- An open-topped backpack on a white toy robot. It carries a 15 g figure with a base up to 20 x 12 mm.
- Datum: the robot's middle plane, and heights above the floor.
- It sits in a U-shaped recess in the robot's back. The recess floor is flat, 13.5 mm behind the body's centre; the back surface is at 18 mm in the middle and curves forward to about 14 mm at the sides of the recess.
- The recess is 37.8 mm wide at height 98, 36 mm at height 80, and rounds in to its lowest point at height 67. From 95.7 to 98.5 it widens to 39.4 mm.
- Two screws lie in wells that open in the recess floor, 5.3 mm wide and 16 mm deep down to the heads: one 13.5 mm to the robot's left of the middle at height 81, one 13 mm to its right at height 95.3. The heads must be hidden for good.
- The character sheet shows a thick rim, a round medallion and screw heads on the back.
- A child may pull on it with 67 N. The toy is dropped from 900 mm.
- 100,000 a year.

The figure weighs almost nothing, so the 67 N pull and the drop decide. I mould the pack in white ABS with a 2 mm wall and leave its front open: the recess floor closes the pocket, and the moulding draws straight off one core. Its back wall stands 32 mm behind the body's centre, which leaves a pocket 16.5 mm deep and 33.6 mm wide at the mouth.

The front edge is solvent-bonded into the recess. Its U is about 84 mm long and 2 mm thick, so a straight pull of 67 N puts only 0.4 MPa on the joint. A backward pull on the rim, 20 mm above the middle of the U, also tilts the pack: 67 x 20 = 1340 N mm on a second moment of about 15,500 mm⁴ adds 1.6 MPa at the upper ends, 2 MPa in all. A sound solvent bond in ABS carries that, but the wall's own bending comes on top, so the first packs must be pulled at the rim too. The gate sits on the outside of this edge at its lowest point, where the recess leaves 0.6 mm for its stub and hides it.

The pack covers the lower screw but not the upper one. That well opens into the pocket just under the rim, and a look over the pack's back, about 10° downward, finds the head. So I ask the designer of the torso's rear shell for a white ABS plug, 4 mm long and tapered like the well, from 5.3 mm across at its face to 5.2 mm. It is bonded in before the pack goes on, flush with the recess floor or a little under it. There it hides the head for good, lies about 1 mm clear of the pack's wall and takes no room from the pocket.

The rim rises 5° toward the back and carries a bead 2.2 mm high that stands out 0.7 mm, within the wider part of the recess. Medallion, four crossed screw heads and six small rivets are moulded on, so they add no pieces. The skin under the six rivets lies only 17° off the draw, where the front flank of a plain round head would undercut the cavity by about 0.1 mm. Each rivet therefore runs out forward into the skin along the draw, over about 1 mm. The two lower screw heads lean about 30° off the draw, and the inner end of a cross cut square into them would undercut by about 0.1 mm as well, so the walls of the crosses follow the draw, with about 4° of draft.

The model, in build123d:

```python
"""Backpack."""

from functools import cache
from math import copysign, hypot, radians, tan
from build123d import *

DRAFT = 1.5
LINE_R = 0.35
PILLOW = ((0, 0), (0.6, 0), (0.98, 0.3), (1, 1))  # control points of the curve by which the skin rounds in toward its back: share of the depth, share of the rounding
SEAT_Y = -13.5
PACK = ((0, 112), (12, 111), (18.3, 106), (18.8, 98), (18.7, 90), (18, 80), (15.4, 73.7), (9, 69), (0, 67.6))
PACK_BACK, PACK_ROUND, PACK_WALL = -32, (5.8, 3, 5), 2
PACK_TOP, PACK_RISE, BEAD_H, BEAD_OUT = 98, 5, 2.2, 0.7  # the rim rises toward the back, degrees
MEDAL_Z, MEDAL_D, MEDAL_RING, PLAQUE = 85, 23.2, 1, (14.4, 11.5)
PACK_SCREW_X, PACK_SCREW_Z, PACK_RIVET_X, PACK_RIVET_Z = 11.6, (77, 94), 17, (83, 88, 93)
SIDES = (1, -1)


def slope(angle):
    return tan(radians(angle))


def across(y):
    """The plane at depth y whose sketches read (x, z)."""
    return Plane.XZ.offset(-y)


def cross_bar(lean, x, y, floor, top):
    """One bar of a screw head's cross, reaching x and y to each side at its floor. Its walls lean with the draw, and open a little."""
    def rim(z):
        up = z - floor
        out = up * slope(5)
        return Wire.make_polygon([(lean[0] * up + i * (x + out), lean[1] * up + j * (y + out), z) for i, j in ((-1, -1), (1, -1), (1, 1), (-1, 1))])
    return Solid.make_loft([rim(floor), rim(top)], ruled=True)


def mirrored_curve(half, place):
    """A closed smooth curve through a half outline and its mirror image; place puts each point in space."""
    points = [*half, *((-x, z) for x, z in half[-2:0:-1])]
    run = [0]
    for a, b in zip(points, points[1:] + points[:1]):
        run.append(run[-1] + hypot(b[0] - a[0], b[1] - a[1]))
    return Wire([Edge.make_spline([Vector(place(x, z)) for x, z in points], periodic=True, parameters=run)])


def outline(half, y, side=0.0, top=None, bottom=None):
    """A half outline as a closed curve at depth y, drawn in at its sides, top and bottom."""
    top, bottom = (side if v is None else v for v in (top, bottom))
    wide, z1, z0 = max(x for x, _ in half), half[0][1], half[-1][1]
    return mirrored_curve(half, lambda x, z: (x * (1 - side / wide), y, z0 + bottom + (z - z0) * (1 - (top + bottom) / (z1 - z0))))


def pillow(half, y0, y1, rounding, inset=0.0):
    """The outline at y0, rounding in toward a flat face at y1; inset gives the same body so far under its skin."""
    depth = y1 - y0 - copysign(1, y1 - y0) * inset
    mean = sum(rounding) / len(rounding)
    profile = Edge.make_bezier(*((along * abs(depth), turn * mean) for along, turn in PILLOW))
    stations = [profile @ (k / 20) for k in range(21)]
    return Solid.make_loft([outline(half, y0 + copysign(p.X, depth), *(inset + p.X * slope(DRAFT) + p.Y / mean * max(r - inset / 2, r / 2) for r in rounding))
                            for p in stations])


def on_skin(skin, inside, toward):
    """The point and the normal where a ray from inside leaves a skin."""
    way = Vector(toward) - Vector(inside)
    return max(skin.find_intersection_points(Axis(inside, way)), key=lambda hit: hit[0].dot(way))


def rivet(skin, x, z, r):
    """A small dummy rivet where the skin lies almost along the draw: a dome that runs out forward into the skin, so that it leaves the cavity."""
    point, normal = on_skin(skin, (x, 0, z), (x, -1, z))
    dome, run_out = 1.25 * r, 2
    with BuildPart() as head:
        with BuildSketch(Plane.XZ):
            with BuildLine():
                Polyline((0, dome), (0, -run_out), (dome + run_out * slope(DRAFT), -run_out), (dome, 0))
                TangentArc((dome, 0), (0, dome), tangent=(0, 1))
            make_face()
        revolve(axis=Axis.Z)
    return Plane(point - normal * (dome - 0.4 * r), z_dir=(0, -1, 0)).location * head.part


def screw_head(skin, x, z, r):
    """A dummy screw on the back of a skin, with a domed head and a cross."""
    point, normal = on_skin(skin, (x, 0, z), (x, -1, z))
    face, high = Plane(point, x_dir=normal.cross(Vector(0, 0, 1)), z_dir=normal), 0.4 * r
    with BuildPart() as head:
        with BuildSketch(Plane.XZ):
            with BuildLine():
                Polyline((0, high), (0, -0.7), (r + 0.2, -0.7), (r + 0.2, -0.35), (0.75 * r, 0.65 * high))
                TangentArc((0, high), (0.75 * r, 0.65 * high), tangent=(1, 0))
            make_face()
        revolve(axis=Axis.Z)
        # How far the draw leans off the head's axis, for each mm of height
        lean = [way.Y / normal.Y for way in (face.x_dir, face.y_dir)]
        long, wide, floor = 0.55 * r, LINE_R - 0.05, high - LINE_R
        add(cross_bar(lean, long, wide, floor, high + 0.2), mode=Mode.SUBTRACT)
        add(cross_bar(lean, wide, long, floor + 0.03, high + 0.2), mode=Mode.SUBTRACT)
    return face.location * head.part


@cache
def pack_skin(inset=0.0):
    return pillow(PACK, SEAT_Y, PACK_BACK, PACK_ROUND, inset)


def pack_rim(below=0.0):
    """The plane of the backpack's mouth, lowered by below."""
    return Plane((0, SEAT_Y, PACK_TOP - below), x_dir=(1, 0, 0), z_dir=(0, slope(PACK_RISE), 1))


r, face = MEDAL_D / 2, PACK_BACK - 0.7
with BuildPart() as bead:
    add(pack_skin(-BEAD_OUT))
    split(bisect_by=pack_rim(BEAD_H), keep=Keep.TOP)
with BuildPart() as pack:
    add([pack_skin(), bead.part])
    split(bisect_by=pack_rim(), keep=Keep.BOTTOM)
    # Medallion: a raised ring round a disc, and a plain plaque on that
    with BuildSketch(Plane.XY.offset(MEDAL_Z)):
        Polygon((0, PACK_BACK + 1), (0, face + 0.4), (r - MEDAL_RING - 0.1, face + 0.4), (r - MEDAL_RING + 0.3, face), (r - 0.3, face),
                (r + 0.3, PACK_BACK + 0.2), (r + 0.3, PACK_BACK + 1), align=None)
    revolve(axis=Axis((0, 0, MEDAL_Z), (0, 1, 0)))
    with BuildSketch(across(face + 0.4)):
        with Locations((0, MEDAL_Z)):
            RectangleRounded(*PLAQUE, 0.9)
    extrude(amount=0.35, taper=42)
    add([screw_head(pack_skin(), s * PACK_SCREW_X, z, 1.5) for s in SIDES for z in PACK_SCREW_Z])
    add([rivet(pack_skin(), s * PACK_RIVET_X, z, 0.6) for s in SIDES for z in PACK_RIVET_Z])
    add(pack_skin(PACK_WALL), mode=Mode.SUBTRACT)

result = pack.part
```
